- Crosses a 1,050 mm drum and carries a gear motor, a controller and two lids; lifts off as one.
- Datum: drum axis; x along the bridge, y to the back; heights from the deck's top.
- Ends rest on pads 3 mm down, with M8 studs at x ±515.
- Motor pedestal: four M8 on a 64 mm square round the axis; a 39 mm shaft turns through.
- Hinges: M4 pairs 28 mm apart at x ±130 and ±420, y −44.
- Controller: M6 at x 366 and 430, y −27 and 16; lead grommet for a 22 mm hole at x 398, y 11.
- Four ledges, 16 mm wide, welded to the back at x ±158 and ±474, from 5 mm down.
- Lids start at y ±57. The rotor turns 44 mm down.
- Load: 200 N at mid-span, up to 32 Nm reaction torque, 250 N sideways.
- 300 a year.

Over a 1,030 mm span a flat 3 mm strip would sag some 95 mm under 200 N. With both edges folded down to 30 mm it sags about 0.7 mm, so the bridge is a channel of 3 mm stainless sheet, 110 mm wide. The flanges stay 14 mm above the rotor.

The ends are left flat to lie on the pads. The flanges stop at x ±485, just beyond the outermost ledges, which need them for their welds. Relief slots 3 mm wide keep the bends from tearing there.

The middle hole is 46 mm, which leaves 3.5 mm round the shaft. Most holes are laser-cut in the flat blank. The hinge holes lie less than 2 mm from a bend and would be pulled oval, so they are drilled after folding.

An open channel is soft in twist, and the motor may rock on it. The first run-up has to show whether that matters.

The model, in CadQuery:

```python
"""Bridge."""

import cadquery as cq

CLEAR = {3: 3.4, 4: 4.5, 6: 6.6, 8: 9, 10: 11}  # clearance holes
PLATE_T, PLATE_BEND = 3, 4  # plate of all brackets, and its inside bend radius
LID_R = 537
LID_GAP = 2
BRIDGE_W, BRIDGE_H, BRIDGE_FLANGE_X, RELIEF, BRIDGE_STUD_X = 110, 30, 485, 3, 515
HINGE_XS = (-420, -130, 130, 420)
HINGE_PITCH, HINGE_HOLE_Y = 28, 12
HINGE_Y = (BRIDGE_W + LID_GAP) / 2
HINGE_SCREW_XS = [x + s * HINGE_PITCH / 2 for x in HINGE_XS for s in (-1, 1)]
GROMMET_AT, GROMMET_HOLE = (398, 11), 22  # the lock's plug passes this hole when the bridge is lifted off
PEDESTAL_BORE = 46
PEDESTAL_BOLTS = 64
CONTROL_AT = (398, -17, 1226)
BRACKET_BOLTS = 64
BRACKET_BOLT_Y = -27
STAY_BOLT_Y = 16


def bridge_deck():
    """The bridge's flat top, with the reliefs at the ends of its flanges."""
    return (
        cq.Workplane("XY")
        .circle(LID_R)
        .extrude(-PLATE_T)
        .intersect(cq.Workplane("XY").rect(2 * LID_R, BRIDGE_W).extrude(-PLATE_T))
        .pushPoints([(0, BRIDGE_W / 2), (0, -BRIDGE_W / 2)])
        .rect(2 * BRIDGE_FLANGE_X, 2 * (PLATE_T + PLATE_BEND))
        .cutBlind(-PLATE_T)
        .rarray(2 * BRIDGE_FLANGE_X + RELIEF, BRIDGE_W, 2, 2)
        .slot2D(2 * (PLATE_T + PLATE_BEND + RELIEF), RELIEF, 90)
        .cutBlind(-PLATE_T)
    )


def bridge_flange():
    """The bent flange on the +y side, with a strip that laps into the deck."""
    y = BRIDGE_W / 2
    lap = y - 2 * (PLATE_T + PLATE_BEND)
    return (
        cq.Workplane("YZ")
        .polyline([
            (lap, 0),
            (y, 0),
            (y, -BRIDGE_H),
            (y - PLATE_T, -BRIDGE_H),
            (y - PLATE_T, -PLATE_T),
            (lap, -PLATE_T),
        ])
        .close()
        .extrude(BRIDGE_FLANGE_X, both=True)
        .edges(cq.selectors.NearestToPointSelector((0, y - PLATE_T, -PLATE_T)))
        .fillet(PLATE_BEND)
        .edges(cq.selectors.NearestToPointSelector((0, y, 0)))
        .fillet(PLATE_BEND + PLATE_T)
    )


flange = bridge_flange()
bracket_bolts = [
    (CONTROL_AT[0] + s * BRACKET_BOLTS / 2, y)
    for y in (BRACKET_BOLT_Y, STAY_BOLT_Y)
    for s in (-1, 1)
]

result = (
    bridge_deck()
    .union(flange)
    .union(flange.mirror("XZ"))
    .faces(">Z")
    .workplane(origin=(0, 0, 0))
    .hole(PEDESTAL_BORE, PLATE_T)
    .rarray(PEDESTAL_BOLTS, PEDESTAL_BOLTS, 2, 2)
    .hole(CLEAR[8], PLATE_T)
    .pushPoints([(-BRIDGE_STUD_X, 0), (BRIDGE_STUD_X, 0)])
    .hole(CLEAR[8], PLATE_T)
    .pushPoints(bracket_bolts)
    .hole(CLEAR[6], PLATE_T)
    .pushPoints([GROMMET_AT])
    .hole(GROMMET_HOLE, PLATE_T)
    .pushPoints([(x, HINGE_HOLE_Y - HINGE_Y) for x in HINGE_SCREW_XS])
    .hole(CLEAR[4], PLATE_T)
)
```
